A clear, flat cover closes the hand opening of a dirty-water tank, and it must seal without clamps: the tank is under suction of up to 0.15 bar, which pulls the cover down. Please design the seal between the two.

Everything is centred on the opening, which is 200 × 110 mm with corners of 25 mm. The cover is 220 × 130 mm with corners of 35. It lies in a well whose opening is 226 × 136 mm, so nothing may stick out past it. The tank's rim is moulded plastic and may be out of flat by 0.7 mm under suction.

The cover is lifted by hand several times a day, and the seal should come away with it, to be wiped. Dirty water and detergent touch it. We need 1,000 a year, one for each machine.

The suction does the clamping. On an opening of 21,500 mm², 0.15 bar pulls with 322 N. The seal only has to be soft enough to follow the rim under that force, and closed-celled so that it doesn't soak up dirty water. Self-adhesive EPDM foam does both, and it stays on the cover when that is lifted.

The shape is a frame 10 mm wide. Its inner edge follows the opening, so the foam bears on the rim over its full width, and its outer edge follows the cover, so it clears the well by 3 mm. That makes 6,100 mm² of foam under about 53 kPa. At 4 mm thick it must give 0.7 mm, or 18%, to take up the rim's error. I expect soft foam to do so at this pressure, but it should be tested with the chosen sheet.

A rule die cuts the frame from sheet in one stroke, with the adhesive already on it.

The part in FreeCAD (millimetres):

```python
"""Hatch gasket."""

import FreeCAD as App
import Part
from FreeCAD import Vector

HATCH = (200, 110, 25)
HATCH_LAP = 10
GASKET_T = 4


def rounded(width, height, radius, thickness):
    """A rectangular plate with round corners."""
    plate = Part.makeBox(width, height, thickness, Vector(-width / 2, -height / 2, 0))
    corners = [e for e in plate.Edges if abs(e.CenterOfMass.z - thickness / 2) < 1e-6]
    return plate.makeFillet(radius, corners)


def round_hatch(out):
    """Width, length and corner radius of an outline that runs so far outside the recovery tank's hatch."""
    return HATCH[0] + 2 * out, HATCH[1] + 2 * out, HATCH[2] + out


inner = 0
outer = HATCH_LAP
thickness = GASKET_T

frame = rounded(*round_hatch(outer), thickness)
frame = frame.cut(rounded(*round_hatch(inner), thickness))

result = frame
Part.show(result)
```
